One finger of a billet gripper moves. This part joins that finger to its guide and to the air cylinder that pulls it.

Datum: tool axis and flange face; x along the stroke, y forward, z up, mm. Positions hold at the zero setting; the part then moves 30 inward and 10 outward.

- Two guide carriages, mounting faces at y 45, centres at x 15 and 95, z −78; each 44 high, with four M5 threads at ±18 and ±16.
- Piston rod: end face at x 150, y 55, z −4, with an M8 thread.
- Finger: flat face at x 180, three 9 mm holes at y 55, z −80, −30 and 20.
- The cylinder's body fills x 30 to 116, z −48 to 40, and doesn't move.
- 1,020 N along x at the jaw, y 130, z −228.
- Light; hot surroundings. 500 a year.

The guide runs below the cylinder and the rod ends beside it, so the part is an L. Its lower leg covers both mounting faces and stays 8 mm under the cylinder. Its upright leg, 30 mm wide, stands between rod and finger. With the gripper fully closed it still clears the cylinder by 4 mm.

The lower leg, 20 × 44 mm, works hardest, between carriages and finger. Rod and jaw bend it in its plane with 1,020 × 224 / 6,450 = 35 MPa, and the jaw's 75 mm overhang adds 1,020 × 75 / 2,930 = 26 MPa. Aluminium 6061-T6 is strong enough for that and keeps the moving mass low.

At 20 mm thick, the edge holds the finger's M8 threads with 6 mm of metal on each side. The finger covers the rod's screw, so that head is sunk 9 mm deep.

A laser cuts the outline from plate. The holes in two faces are drilled and tapped on the mill, and the part is tumbled and anodised.

CAD program (build123d, mm):

```python
"""Finger slide. Carries the moving finger on the two carriages"""

import math
from dataclasses import dataclass
from build123d import *

LEAD = 0.6  # lead-in chamfer
PITCH = {3: 0.5, 4: 0.7, 5: 0.8, 6: 1, 8: 1.25, 10: 1.5, 12: 1.75, 16: 2, 20: 2.5}
CLEAR = {3: 3.4, 4: 4.5, 5: 5.5, 6: 6.6, 8: 9, 10: 11, 12: 13.5, 16: 18, 20: 22}
GRIP_T = 15
CYLINDER_AT = (55, -4)
SLIDE_Z, SLIDE_T, SLIDE_LEG = (-100, 40), 20, 30
GUIDE_Z = -78
GUIDE_H = 30
CARRIAGES, CARRIAGE_W, CARRIAGE_SCREWS = (15, 95), 44, [(u, v) for u in (-18, 18) for v in (-16, 16)]
FINGER_X = 180
FINGER_SCREWS = [(CYLINDER_AT[0], z) for z in (-80, -30, 20)]
AXES = {"X": (Vector(1, 0, 0), Vector(0, 1, 0), Vector(0, 0, 1)),
        "Y": (Vector(0, 1, 0), Vector(1, 0, 0), Vector(0, 0, 1)),
        "Z": (Vector(0, 0, 1), Vector(1, 0, 0), Vector(0, 1, 0))}


def way(side):
    return AXES[side[1]][0] * (1 if side[0] == "+" else -1)


def spots(side, level, pairs=((0, 0),)):
    """Points at a level along the side's axis; pairs give the two other coordinates in the order x, y, z."""
    normal, first, second = AXES[side[1]]
    return [normal * level + first * u + second * v for u, v in pairs]


def on(side, point):
    """The plane through a point that looks toward a side."""
    return Plane(point, x_dir=AXES[side[1]][1], z_dir=way(side))


def about(centres, offsets):
    return [(x + u, y + v) for x, y in centres for u, v in offsets]


def outline(points):
    """A face inside corners (u, v), or (u, v, radius) where the corner is rounded."""
    with BuildSketch() as sketch:
        with BuildLine():
            Polyline(*[p[:2] for p in points], close=True)
        make_face()
        for u, v, radius in (p for p in points if len(p) == 3):
            fillet(sketch.vertices().sort_by_distance((u, v, 0))[0], radius)
    return sketch.face()


def oblong(u0, u1, v0, v1, radius=0):
    return [(u, v, radius) if radius else (u, v) for u, v in ((u0, v0), (u1, v0), (u1, v1), (u0, v1))]


def turned(profile, side="+Z", centre=(0, 0)):
    """A profile of (radius, height) revolved about a side's axis."""
    with BuildPart() as part:
        revolve(Plane.XZ * outline(profile), Axis.Z)
    return on(side, spots(side, 0, [centre])[0]) * part.part


def prism(points, axis, start, end, taper=0):
    """An outline across an axis, extruded from one level to another; taper narrows it toward the end."""
    plane = {"X": Plane.YZ.offset(start), "Y": Plane.XZ.offset(-start), "Z": Plane.XY.offset(start)}[axis]
    face, along = plane * (outline(points) if isinstance(points, list) else points), AXES[axis][0] * math.copysign(1, end - start)
    with BuildPart() as part:
        extrude(face if face.normal_at().dot(along) > 0 else -face, abs(end - start), taper=taper)
    return part.part


@dataclass
class Seat:
    """A round face or bore, open toward a side. points: the middle of each floor; cored: the hole that is there before; boss: a spigot left standing."""
    what: str
    side: str
    points: list
    d: float
    high: float
    cored: float = 0
    boss: float = 0
    fit: bool = False
    lead: bool = True

    def shape(self):
        r, b = self.d / 2, self.boss / 2
        mouth = [(r, self.high - LEAD), (r + LEAD, self.high)] if self.fit and self.lead and not b else [(r, self.high)]
        middle = [(b - LEAD, self.high), (b, self.high - LEAD)] if self.fit and b else [(b, self.high)]
        return turned([(b, 0), (r, 0), *mouth, *middle])


@dataclass
class Holes:
    """Holes from points on a face. kind: drill, flat (for a square bottom), ream or tap; depth: of the full diameter or the thread, or the wall that they pass."""
    what: str
    side: str
    points: list
    d: float
    depth: float
    kind: str = "drill"
    through: bool = False
    fine: float = 0

    @property
    def pitch(self):
        return self.fine or PITCH[self.d]

    @property
    def drill(self):
        return self.d - self.pitch if self.kind == "tap" else self.d - 0.2 if self.kind == "ream" else self.d

    @property
    def drilled(self):
        return self.depth + (0 if self.through or self.kind in ("drill", "flat") else 3 * self.pitch if self.kind == "tap" else 1.5)

    def shape(self):
        r, core = self.d / 2, self.drill / 2
        if self.through or self.kind == "flat":
            return turned(oblong(0, r, -self.depth, 0))
        pilot = [(core, -self.depth), (core, -self.drilled)] if core < r else []
        return turned([(0, 0), (r, 0), (r, -self.depth), *pilot, (0, -self.drilled - core * math.tan(math.radians(20)))])


def cutters(feature):
    shape = feature.shape()
    return [on(feature.side, point) * shape for point in feature.points]


def machine(features):
    """Cuts a list of features from the part that is being built."""
    for feature in features:
        add(cutters(feature), mode=Mode.SUBTRACT)


SLIDE_Y, SLIDE_SCREWS = GRIP_T + GUIDE_H, about([(x, GUIDE_Z) for x in CARRIAGES], CARRIAGE_SCREWS)
ROD_SCREW = spots("+X", FINGER_X - 9, [CYLINDER_AT])
SLIDE_EDGE = [(-12, SLIDE_Z[0], 3), (FINGER_X, SLIDE_Z[0]), (FINGER_X, SLIDE_Z[1]), (FINGER_X - SLIDE_LEG, SLIDE_Z[1], 3),
              (FINGER_X - SLIDE_LEG, GUIDE_Z + CARRIAGE_W / 2, 10), (-12, GUIDE_Z + CARRIAGE_W / 2, 3)]
SLIDE_CUTS = [Holes("carriage screws", "+Y", spots("+Y", SLIDE_Y + SLIDE_T, SLIDE_SCREWS), CLEAR[5], SLIDE_T, through=True),
              Seat("rod screw counterbore", "+X", ROD_SCREW, 14, 9), Holes("rod screw", "+X", ROD_SCREW, CLEAR[8], SLIDE_LEG - 9, through=True),
              Holes("finger screws", "+X", spots("+X", FINGER_X, FINGER_SCREWS), 8, 18, "tap")]

with BuildPart() as part:
    add(prism(SLIDE_EDGE, "Y", SLIDE_Y, SLIDE_Y + SLIDE_T))
    machine(SLIDE_CUTS)

result = part.part
```
